This part holds up the hot aluminium plate of a stirrer, which with a full vessel weighs about 50 N, at worst all on one side, reaches 350 C and grows more than its support. From the rotor axis and the part's underside (x right, y rear), four posts with M4 screws stand below on a 120 mm square; the plate offers M3 screws through bosses whose faces are 158 mm apart in x and lean in 1.5 degrees, at y ±60 and 5.5 mm up, and ribs that bear 12 mm up at y ±50. Magnets sweeping 26.5 mm radius pass through it, as do lead beads with 4.2 mm noses at (±67, 46), a 3 mm reset button at (44, 66) and an earth lead and tube at (-10, 73). Need: 4,000 a year.

The joint must stay tight while the plate grows about 1.15 mm between its seats, so the support has to give sideways but not downwards. It is 2 mm 304 stainless, laser cut, bent, and drilled and tapped afterwards so that the threads line up.

Each side flange joins the floor by a neck only 20 mm wide, and two arms run from it to the screws, 50 mm away. Sideways the arms are 2 mm thick and spring out by about 0.4 mm. Downwards they are about 8 mm deep: with all the load on one side, 25 N on each, 40 mm from the neck, gives 1,000 N mm and about 48 MPa.

The floor is 148 mm wide, so it stays 3 mm clear of the arms. A 60 mm hole leaves 3.5 mm round the magnets. A notch open to the rear takes the earth lead and tube.

The model, in FreeCAD:

```python
"""Tray."""

from math import cos, radians, sin, tan
import FreeCAD as App
import Part
from FreeCAD import Vector


def square(pitch):
    return [(x * pitch / 2, y * pitch / 2) for x in (-1, 1) for y in (-1, 1)]


CLEAR = {3: 3.4, 4: 4.5}
SHEET = 1.5  # every bend has an inner radius of one thickness
DECK_Z = 71
WALL = 3
SHIELD_R = 4
LOWER_T = 0.8
SPACER_H = 12
POSTS = square(120)
POST_H = 13
LEAD_X = 67
LEAD_Y = 46
LEADS = [(LEAD_X, LEAD_Y), (-LEAD_X, LEAD_Y)]  # one heater lead in each string of beads: live on the right; neutral on the left
LEAD_HOLE = 5
WAY_AT = (-10, 73)
TRAY_WAY = 8
SHIELD_Z = DECK_Z + LOWER_T + SPACER_H
POST_Z = SHIELD_Z + SHEET
TRAY_Z = POST_Z + POST_H
PLATE_W = 170
PLATE_Z = 98
PLATE_DRAFT = 1.5
SKIRT_SCREW_Y, SKIRT_SCREW_H = 60, 6
SKIRT_BOSS = 3
TRAY_T, TRAY_L, TRAY_HOLE, FLANGE_H = 2, 160, 60, 12
FLOOR_W, NECK_W, EYE_D = 148, 20, 9  # each flange hangs on a neck; its two arms spring out by 0.4 as the plate grows
CUTOUT_AT = (44, 66)
RESET_HOLE = 5
TRAY_W = PLATE_W - 2 * (WALL + SKIRT_BOSS)
SKIRT_SCREWS = [(side * SKIRT_SCREW_Y, SKIRT_SCREW_H) for side in (-1, 1)]
BEND_H = 2 * TRAY_T * tan(radians(45 + PLATE_DRAFT / 2))


def prism(points, direction):
    return Part.Face(Part.makePolygon(points + points[:1])).extrude(direction)


def edges_along(shape, direction):
    """The straight edges parallel to a direction."""
    return [
        e for e in shape.Edges
        if isinstance(e.Curve, Part.Line)
        and e.tangentAt(e.FirstParameter).cross(direction).Length < 1e-6
    ]


def channel(width, height, thickness, length, lean=0):
    """A sheet with both edges bent up."""
    top = width / 2 - height * tan(radians(lean))
    inner_top = top - thickness * cos(radians(lean))
    inner_h = height - thickness * sin(radians(lean))
    inner = width / 2 - thickness * tan(radians(45 + lean / 2))
    profile = [
        (-top, height), (-width / 2, 0), (width / 2, 0), (top, height),
        (inner_top, inner_h), (inner, thickness), (-inner, thickness), (-inner_top, inner_h),
    ]
    sheet = prism([Vector(x, -length / 2, z) for x, z in profile], Vector(0, length, 0))
    for z, radius in ((thickness, thickness), (0, 2 * thickness)):
        bends = [e for e in edges_along(sheet, Vector(0, 1, 0)) if abs(e.CenterOfMass.z - z) < 1e-5]
        sheet = sheet.makeFillet(radius, bends)
    return sheet


def notched(width, length, thickness, way):
    """A sheet with the notch for earth lead and capillary."""
    sheet = Part.makeBox(width, length, thickness, Vector(-width / 2, -length / 2, 0))
    sheet = sheet.makeFillet(SHIELD_R, edges_along(sheet, Vector(0, 0, 1)))
    notch_end = Part.makeCylinder(way / 2, thickness, Vector(WAY_AT[0], WAY_AT[1], 0))
    notch = Part.makeBox(
        way, length / 2 - WAY_AT[1] + way, thickness,
        Vector(WAY_AT[0] - way / 2, WAY_AT[1], 0),
    )
    sheet = sheet.cut(notch_end.fuse(notch).removeSplitter())
    mouth = [
        e for e in edges_along(sheet, Vector(0, 0, 1))
        if abs(e.CenterOfMass.x - WAY_AT[0]) < way and e.CenterOfMass.y > length / 2 - 1
    ]
    return sheet.makeFillet(2, mouth)


def tray_arms():
    """One flange, from the end of its bend upward: two arms, each with an eye for a skirt screw."""
    outward = Vector(cos(radians(PLATE_DRAFT)), 0, sin(radians(PLATE_DRAFT)))
    upward = Vector(-sin(radians(PLATE_DRAFT)), 0, cos(radians(PLATE_DRAFT)))
    flange = Vector(TRAY_W / 2, 0, 0)
    skirt = Vector(PLATE_W / 2, 0, PLATE_Z - TRAY_Z)
    end = SKIRT_SCREW_Y + EYE_D / 2
    inner = SKIRT_SCREW_Y - EYE_D / 2
    outline = [
        (-end, TRAY_T), (-inner, TRAY_T), (-inner, BEND_H), (inner, BEND_H),
        (inner, TRAY_T), (end, TRAY_T), (end, FLANGE_H), (-end, FLANGE_H),
    ]
    plate = prism([flange + Vector(0, y, 0) + upward * h for y, h in outline], outward * -TRAY_T)
    plate = plate.makeFillet(1, edges_along(plate, outward))
    reach = TRAY_T + 1
    screws = [
        Part.makeCylinder(
            3 / 2, 2 * reach,
            skirt + Vector(0, y, 0) + upward * h - outward * (WALL + SKIRT_BOSS + reach),
            outward,
        )
        for y, h in SKIRT_SCREWS
    ]
    return plate.cut(screws)


def holes(points, diameter):
    return [Part.makeCylinder(diameter / 2, TRAY_T, Vector(x, y, 0)) for x, y in points]


arms = tray_arms()
tray = notched(FLOOR_W, TRAY_L, TRAY_T, TRAY_WAY).multiFuse([
    channel(TRAY_W, BEND_H + 1, TRAY_T, NECK_W, PLATE_DRAFT),
    arms,
    arms.rotated(Vector(0, 0, 0), Vector(0, 0, 1), 180),
]).removeSplitter()
tray = tray.cut(
    holes([(0, 0)], TRAY_HOLE)
    + holes(POSTS, CLEAR[4])
    + holes(LEADS, LEAD_HOLE)
    + holes([CUTOUT_AT], RESET_HOLE)
)

result = tray
Part.show(result)
```
